- Upright at the rear right of the tower that bears a vehicle's covers, electrics and sensor mast. Datum: the top of its foot plate, which is 50 mm wide.
- A 40 × 40 rail meets its front face at 537 mm and carries the mast.
- Two 40 × 40 cross ties meet its left face at 337 and 767 mm.
- A plate lies on its top. It rises rearward at 24° and crosses the post's axis at 856 mm.
- The rear wall lies flat against its rear face.
- The side cover is held by M6 screws at 57 and 807 mm. They enter from inside the tower and point right; their heads are 10 mm across.
- Load: in hard braking the mast pushes with up to 100 N, about 0.8 m above the rail; half goes to this post.
- 120 a year.

Three tubes of 40 mm, a flat wall and a cover all meet this post, so a square tube of the same 40 mm suits it: every neighbour meets a flat face, and all ends flush. S235 with a 3 mm wall is strong enough by far. The mast's 50 N at 537 mm gives 27 Nm, and its height adds up to 40 Nm; on 4,660 mm³ that is 14 MPa. The wall is there for welding and for stiffness.

It is sawn square at the foot and at 24° at the top, so the sloping plate lies flat on it.

The cover's screws must not show from outside. Each passes through a 6.6 mm hole in the right wall, with its head inside the tube. Opposite, the left wall has a 14 mm hole, through which both the 10 mm head and the key go in. The upper one lies 13 mm clear of the cross tie.

CAD program (build123d, mm):

```python
"""Right rear post."""

from math import cos, radians, tan
from build123d import *

SHEET = 1.9
PLATE_6 = 6.35
PLATE_13 = 12.7
PLATE_16 = 15.88
PANEL = 4
CLEAR = {3: 3.4, 4: 4.5, 5: 5.5, 6: 6.6, 8: 9, 10: 11, 12: 13.5}  # ISO 273
DRIVER_HOLE = 14
WALL_X, WALL_TOP, SLOPE = 640, 1222, 24
NOSE_UPRIGHT = 440
NOSE_R = 1080
NOSE_LEAN = 24
NOSE_KNEE = NOSE_UPRIGHT + NOSE_R * tan(radians(NOSE_LEAN / 2))
BROW_X = (WALL_TOP - NOSE_KNEE - WALL_X * tan(radians(SLOPE))) / (1 / tan(radians(NOSE_LEAN)) - tan(radians(SLOPE)))
BROW_Z = WALL_TOP - (WALL_X - BROW_X) * tan(radians(SLOPE))
TOP = Location((BROW_X, 0, BROW_Z), (0, -SLOPE, 0))  # on the sloping top: x runs up it from the brow
BOSS_ZS = ((400, 820), (400, 1150))
YOKE_Z = 260
GEAR_FACE = 22
GEAR_STEP = (138, 3)
SLEW = (90, 210, 25)
SLEW_SEAT = 2
GEAR_Z = YOKE_Z + PLATE_13
SLEW_Z = GEAR_Z + GEAR_FACE + GEAR_STEP[1]
PLATE_Z = SLEW_Z + SLEW[2] - SLEW_SEAT
PLATE_TOP = PLATE_Z + PLATE_16
TOWER_TUBE = (40, 40, 3)
REAR_POST_X = WALL_X - SHEET - TOWER_TUBE[0] / 2
TOWER_Z = PLATE_TOP + PLATE_6
UP = (0, 0, 1)
AFT = (1, 0, 0)
RIGHT = (0, 1, 0)
HIGH = (Align.CENTER, Align.CENTER, Align.MAX)


def on(point, z_dir, x_dir=None):
    """A place at the point, with its z along z_dir."""
    return Location(Plane(point, x_dir=x_dir or (RIGHT if abs(z_dir[0]) > 0.99 else AFT), z_dir=z_dir))


def hollow(wide, high, wall):
    """A cold-formed hollow section, EN 10219."""
    with BuildSketch(mode=Mode.PRIVATE) as section:
        RectangleRounded(wide, high, 2 * wall)
        RectangleRounded(wide - 2 * wall, high - 2 * wall, wall, mode=Mode.SUBTRACT)
    return section.sketch


def drill(points, diameter, depth, out=UP):
    with Locations(*[on(point, out) for point in points]):
        Cylinder(diameter / 2, depth, align=HIGH, mode=Mode.SUBTRACT)


def under_top(x, depth):
    """The height at x of the plane that lies so deep under the sloping top."""
    return WALL_TOP - (WALL_X - x) * tan(radians(SLOPE)) - depth / cos(radians(SLOPE))


x = REAR_POST_X
depth = PANEL + SHEET + PLATE_6
boss_zs = BOSS_ZS[1]
side = 1

wide, _, wall = TOWER_TUBE
high = under_top(x, depth) - TOWER_Z
with BuildPart() as post:
    extrude(hollow(*TOWER_TUBE), high + wide)
    split(bisect_by=Plane((0, 0, high), z_dir=Plane(TOP).z_dir), keep=Keep.BOTTOM)
    drill([(0, side * wide / 2, z - TOWER_Z) for z in boss_zs], CLEAR[6], wall, (0, side, 0))
    drill([(0, -side * wide / 2, z - TOWER_Z) for z in boss_zs], DRIVER_HOLE, wall, (0, -side, 0))

result = post.part
```
